A disk tray has 1.0 mm of total side play in its bay. One spring on each side should take this up and damp vibration.

- It sits on the outer face of a 0.61 steel rail. Two slots, each 1.6 long and 5 high, have their centres 18.6 apart along the rail.
- The bay's wall is nominally 0.5 from the rail, and may press the spring flat.
- Behind the rail there is 1.1 of room before the disk.
- It slides along the wall at every swap, so it must not catch or take a set.
- Side force of a few newtons.
- 400,000 a year, two per tray.

A shallow bow that slides in both directions suits this job. It is 0.15 hard stainless 301, 4.5 wide, stamped in a progressive die. It spans 17 between its hooks and stands 1.7 off the rail when free, so the nominal gap squeezes it by 1.2.

As a beam on two ends its rate is about 2.4 N/mm, which gives 3 N. Flattening the 20 radius crest costs 193,000 × 0.15 / 40 = 724 MPa, which hard 301 stands without a set.

Both ends pass through the slots and curl back under the sheet. Their 0.6 radius is four thicknesses, and they need 0.9 behind the rail. Each slot leaves 1.0 free beyond the strip that passes through it, so the ends can spread as the bow flattens.

The hooks can't go in closed: each is 3.0 long from the tip of its leg to its back, and the slot only 1.6. So the die leaves both legs straight, square to the rail and 3.6 long from the end of the upper bend. They are pushed through the slots, and a tool then curls them under the sheet, before the disk goes in.

The part in OpenSCAD (millimetres):

```openscad
// Rail spring, as it leaves the die, with its legs straight until they are curled under the rail.

$fn = 96;

PAN_T = 0.61;

leaf_t = 0.15;
leaf_half = 8.5;
leaf_slope = 15;
leaf_crest = 20;
leaf_pitch = 4.5;
leaf_hook = 0.6;
leaf_rise = 20;
leaf_sheet = PAN_T;

// The straight lengths: the flank, the flat between a hook's two bends, and its leg, which ends on the sheet's far face once curled.
straight = (leaf_half - leaf_crest * sin(leaf_slope)) / cos(leaf_slope);
flat = 1.25 * leaf_t;
leg = (leaf_hook * (cos(leaf_slope) + cos(leaf_rise)) + flat - leaf_sheet) / sin(leaf_rise);

// The point on a bend, at an angle clockwise from its top.
function at(centre, radius, angle) = centre + radius * [sin(angle), cos(angle)];

// The points along a bend, between two angles.
function bend(centre, radius, from, to, steps = $fn / 4) =
    [for (i = [0 : steps]) at(centre, radius, from + (to - from) * i / steps)];

rise = straight * sin(leaf_slope) + leaf_crest * (1 - cos(leaf_slope));

// Centres of the crest and the knee
crest = [0, rise - leaf_crest];
knee = at([leaf_half, 0], -leaf_hook, leaf_slope);

// The leg before curling: the flat, the hook's second bend along the middle of the strip, and the end beyond it
drop = flat + (90 + leaf_rise) * PI / 180 * (leaf_hook + leaf_t / 2) + leg;

// Each bend's inner and outer radius
crest_in = leaf_crest;
crest_out = leaf_crest + leaf_t;
hook_in = leaf_hook;
hook_out = leaf_hook + leaf_t;

// The end of the straight leg that leaves the knee at this radius.
function tip(radius) = knee + [radius, -drop];

// One face of the strip, from the middle of the crest to the end of the leg.
function face(crest_r, hook_r) = concat(
    bend(crest, crest_r, 0, leaf_slope),
    bend(knee, hook_r, leaf_slope, 90),
    [tip(hook_r)]
);

function reversed(points) = [for (i = [len(points) - 1 : -1 : 0]) points[i]];

module half_profile() {
    polygon(concat(face(crest_in, hook_in), reversed(face(crest_out, hook_out))));
}

module spring() {
    rotate([90, 0, 0])
        linear_extrude(height = leaf_pitch, center = true)
            union() {
                half_profile();
                mirror([1, 0]) half_profile();
            }
}

spring();
```
